Design the front block that guides three gripper jaws and closes the air cylinder. Depths (mm) are from its front face; jaws lie at 0/120/240°.

- Jaws: neck 8 wide; wings 16 wide at depth 6 to 12, radius 16 to 35.5, sliding 4.2 outward. Each finger takes 142 N radially, 39 ahead of the face.
- Cam, loaded from the front: 36 diameter, three 16 wide lobes, working between depths 2.5 and 16.5. Its 19.92 stem needs guiding and an air seal.
- End plate: 41 diameter, 2 thick, flush; M3 × 8 screws at 60/180/300° on a 31 circle.
- Body: 62 face at depth 22, 40 bore; M4 threads at 0/120/240° and a 3 mm pin, 4 proud, at 90°, on a 52 circle. Its front air port, 1.5 diameter, enters the bore at 270°, depth 27 to 28.5, and must stay open.
- Piston: its 27 hub stops at depth 26, its rim at 28.5.
- Customers' M4 cap screws: 60/180/300°, 52 circle.

Air 0.6 MPa, greased, 1,000 a year. Maximum diameter 80.

The jaws' tipping load and the stem's guiding both fall on this block, so it is one piece of 6061-T6, turned from both ends. Pocket and T-slots are milled in one set-up to keep them true to each other, then it is hard anodised for wear.

- The slots give the wings 0.08 mm of play in height. The floor's middle is sunk 0.5 mm, so each jaw runs on its two wings.
- A 72 mm rim still holds about 15 mm of wing when a jaw is fully out.
- The pocket's arms are 16.8 mm wide, which clocks the cam as it drops in.
- The stem bore is 20 mm, 9 long. With the seal at its rear, 4.5 mm of plain land remains in front.
- The customers' screws take the places between the jaws, so the body screws sit in the slot floors, in counterbores that end 4.5 mm below the jaws.
- A 39.9 mm spigot centres the block; the pin only clocks it.

The part in build123d (millimetres):

```python
"""Guide."""

import math
from collections import namedtuple
from build123d import *

JAWS = (0, 120, 240)
BETWEEN_JAWS = (60, 180, 300)
RUN = 0.08  # play of a greased slide, before coating
PILOT_PLAY = 0.1  # play of a centring spigot, before anodising
EDGE, LEAD = 0.3, 0.5  # chamfers: a broken edge, a lead-in
DRILL_POINT = 140  # carbide drills
Thread = namedtuple("Thread", "d pitch drill")
M3 = Thread(3, 0.5, 2.5)
DRILL_PAST = 3  # pitches drilled beyond a blind thread
M4_CLEAR = 4.5
M4_HEAD_ROOM, M4_HEAD_DEPTH = 7.5, 4.5
Profile = namedtuple("Profile", "height depth width")
ROD_SEAL = Profile(2.4, 2.5, 2.8)
Gland = namedtuple("Gland", "bore cord depth width")
GUIDE_RING = Gland(37, 1.5, 1.15, 2)
BORE = 40
STROKE = 5
GUIDE_D, FACE_D, RIM_L, BEVEL = 72, 64, 18, 2.5
BOLT_CIRCLE = 52
MOUNT_HEAD_D, MOUNT_HEAD_DEPTH = 8, 7  # front mounting, for ISO 4762 M4
GUIDE_L, SPIGOT_L, STOP_D = 22, 5, 28
POCKET_HUB_D, POCKET_D, POCKET_W, POCKET_DEPTH, POCKET_R = 24, 39, 16.8, 17, 3.5  # the cam's room, which clocks it on its way in
T_SLOT_W, T_SLOT_START = 16.4, 15
SLOT_RELIEF = 0.5  # the middle of a slot's floor is sunk, so that the jaw runs on its wings
ROD_SEAL_Z, GUIDE_RING_Z = -23.4, -24.3  # the rod seal lies at the rear, and leaves the stem one long land behind the cam's head
PIN_SLIP = 3.1
PIN_DEPTH = 5
PIN_ANGLE = 90
PLATE_D, PLATE_T, PLATE_GAP = 41, 2, 0.3
PLATE_SCREW_CIRCLE = 31
PLATE_TAP = 7.5
JAW_W = 8
SOLE_Z = -12
WING_T = 6
BODY_D, BODY_L = 62, 34
BODY_Z = -GUIDE_L
SEAT_DEPTH, CLIP_DEPTH = 11, 6  # from the body's rear face to the shoulder that seats the cylinder's rear cap, and to that cap's back
CAP_T = SEAT_DEPTH - CLIP_DEPTH
CAP_Z = BODY_Z - BODY_L + CLIP_DEPTH
CAP_BOSS_H = 1
PISTON_T = 10.5
HUB_H = 2.5
PISTON_L = PISTON_T + HUB_H
PISTON_Z = CAP_Z + CAP_T + CAP_BOSS_H
STOP_Z = PISTON_Z + PISTON_L + STROKE
STEM_D = 20
DOWN = (Align.CENTER, Align.CENTER, Align.MAX)
OUTWARD = (Align.MIN, Align.CENTER)


def polar(r, angle):
    return r * math.cos(math.radians(angle)), r * math.sin(math.radians(angle))


def on_circle(d, angles, z=0, flip=False):
    """Places on a bolt circle; flipped ones look toward -z."""
    return [Pos(*polar(d / 2, a), z) * Rot(180 * flip, 0, 0) for a in angles]


def rims(part, *circles):
    """The round edges about the centre line that have these (diameter, z)."""
    return [e for e in part.edges().filter_by(GeomType.CIRCLE) for d, z in circles if abs(2 * e.radius - d) < 1e-4 and (e.arc_center - Vector(0, 0, z)).length < 1e-4]


def turned(*points):
    """A solid of revolution through (diameter, z) points."""
    with BuildPart() as solid:
        with BuildSketch(Plane.XZ):
            Polygon(*[(d / 2, z) for d, z in points], align=None)
        revolve(axis=Axis.Z)
    return solid.part


def groove(inner, outer, z, width):
    """The room of a ring groove, centred on z."""
    return turned((inner, z - width / 2), (outer, z - width / 2), (outer, z + width / 2), (inner, z + width / 2))


def bore_gland(gland, shaft, z):
    return groove(shaft - 1, shaft + 2 * gland.depth, z, gland.width)


def shaft_gland(gland, bore, z):
    return groove(bore - 2 * gland.depth, bore + 1, z, gland.width)


def point_length(d):
    return d / 2 / math.tan(math.radians(DRILL_POINT / 2))


def drill_depth(thread, depth):
    return depth + DRILL_PAST * thread.pitch


def blind_hole(d, depth):
    """A chamfered hole down from z = 0 that ends in the drill's point."""
    return turned((0, 0), (d + 2 * EDGE, 0), (d, -EDGE), (d, -depth), (0, -depth - point_length(d)))


def through_hole(d, depth, top=EDGE, bottom=EDGE):
    """A hole down from z = 0, with chamfered mouths."""
    upper = [(d + 2 * top, 0), (d, -top)] if top else [(d, 0)]
    lower = [(d, bottom - depth), (d + 2 * bottom, -depth)] if bottom else [(d, -depth)]
    return turned((0, 0), *upper, *lower, (0, -depth))


def tapped_hole(thread, depth, sink=None):
    """A countersunk blind thread down from z = 0."""
    sink, drilled = sink or thread.d + 2 * EDGE, drill_depth(thread, depth)
    return turned((0, 0), (sink, 0), (thread.d, (thread.d - sink) / 2), (thread.d, -depth), (thread.drill, -depth), (thread.drill, -drilled), (0, -drilled - point_length(thread.drill)))


def cam_pocket():
    with BuildSketch() as pocket:
        with PolarLocations(0, len(JAWS)):
            Rectangle(POCKET_D, POCKET_W, align=OUTWARD)
        Circle(POCKET_D / 2, mode=Mode.INTERSECT)
        Circle(POCKET_HUB_D / 2)
        fillet([v for v in pocket.vertices() if abs(v.Y) > 1e-6], POCKET_R)
    return pocket.sketch


spigot, end = BORE - PILOT_PLAY, -GUIDE_L - SPIGOT_L
with BuildPart() as guide:
    with BuildSketch(Plane.XZ):
        Polygon(*[(d / 2, z) for d, z in ((0, 0), (FACE_D, 0), (GUIDE_D, -BEVEL), (GUIDE_D, -RIM_L), (BODY_D, -RIM_L), (BODY_D, -GUIDE_L), (spigot, -GUIDE_L), (spigot, end), (0, end))], align=None)
    revolve(axis=Axis.Z)
    Hole(STEM_D / 2)
    Cylinder(PLATE_D / 2 + PLATE_GAP, PLATE_T, align=DOWN, mode=Mode.SUBTRACT)
    with Locations((0, 0, STOP_Z)):
        Cylinder(STOP_D / 2, SPIGOT_L, align=DOWN, mode=Mode.SUBTRACT)
    extrude(cam_pocket(), amount=-POCKET_DEPTH, mode=Mode.SUBTRACT)
    chamfer(guide.faces().filter_by(Plane.XY).filter_by_position(Axis.Z, -PLATE_T, -PLATE_T)[0].inner_wires()[0].edges(), LEAD)
    chamfer(rims(guide, (GUIDE_D, -RIM_L), (BODY_D, -GUIDE_L), (spigot, end), (STEM_D, -POCKET_DEPTH)), LEAD)
    chamfer(rims(guide, (STOP_D, end), (STEM_D, STOP_Z)), EDGE)
    add(bore_gland(ROD_SEAL, STEM_D, ROD_SEAL_Z), mode=Mode.SUBTRACT)
    add(shaft_gland(GUIDE_RING, BORE, GUIDE_RING_Z), mode=Mode.SUBTRACT)
    # T-slots
    with BuildSketch():
        with PolarLocations(0, len(JAWS)):
            Rectangle(GUIDE_D, JAW_W + RUN, align=OUTWARD)
    extrude(amount=SOLE_Z - RUN / 2 - SLOT_RELIEF, mode=Mode.SUBTRACT)
    with BuildSketch(Plane.XY.offset(SOLE_Z - RUN / 2)):
        with PolarLocations(T_SLOT_START, len(JAWS)):
            Rectangle(GUIDE_D, T_SLOT_W, align=OUTWARD)
            Circle(T_SLOT_W / 2)
    extrude(amount=WING_T + RUN, mode=Mode.SUBTRACT)
    # The lips' lower edges are broken, to clear the roots of the jaws' wings
    with BuildSketch(*[Plane.YZ.rotated((0, 0, a)) for a in JAWS]):
        with Locations((0, SOLE_Z + WING_T + RUN / 2)):
            Trapezoid(JAW_W + RUN + 2 * EDGE, EDGE, 45, align=(Align.CENTER, Align.MIN))
    extrude(amount=GUIDE_D, mode=Mode.SUBTRACT)
    # The guide screws lie in the slots' floors, under the jaws
    with Locations(*on_circle(BOLT_CIRCLE, JAWS, SOLE_Z)):
        Cylinder(M4_HEAD_ROOM / 2, M4_HEAD_DEPTH, align=DOWN, mode=Mode.SUBTRACT)
        Cylinder(M4_CLEAR / 2, GUIDE_L, align=DOWN, mode=Mode.SUBTRACT)
    with Locations(*on_circle(BOLT_CIRCLE, BETWEEN_JAWS)):
        add(through_hole(MOUNT_HEAD_D, MOUNT_HEAD_DEPTH, top=EDGE / 2, bottom=0), mode=Mode.SUBTRACT)
        Hole(M4_CLEAR / 2)
    with Locations(*on_circle(PLATE_SCREW_CIRCLE, BETWEEN_JAWS, -PLATE_T)):
        add(tapped_hole(M3, PLATE_TAP), mode=Mode.SUBTRACT)
    with Locations(*on_circle(BOLT_CIRCLE, [PIN_ANGLE], -GUIDE_L, flip=True)):
        add(blind_hole(PIN_SLIP, PIN_DEPTH), mode=Mode.SUBTRACT)

result = guide.part
```
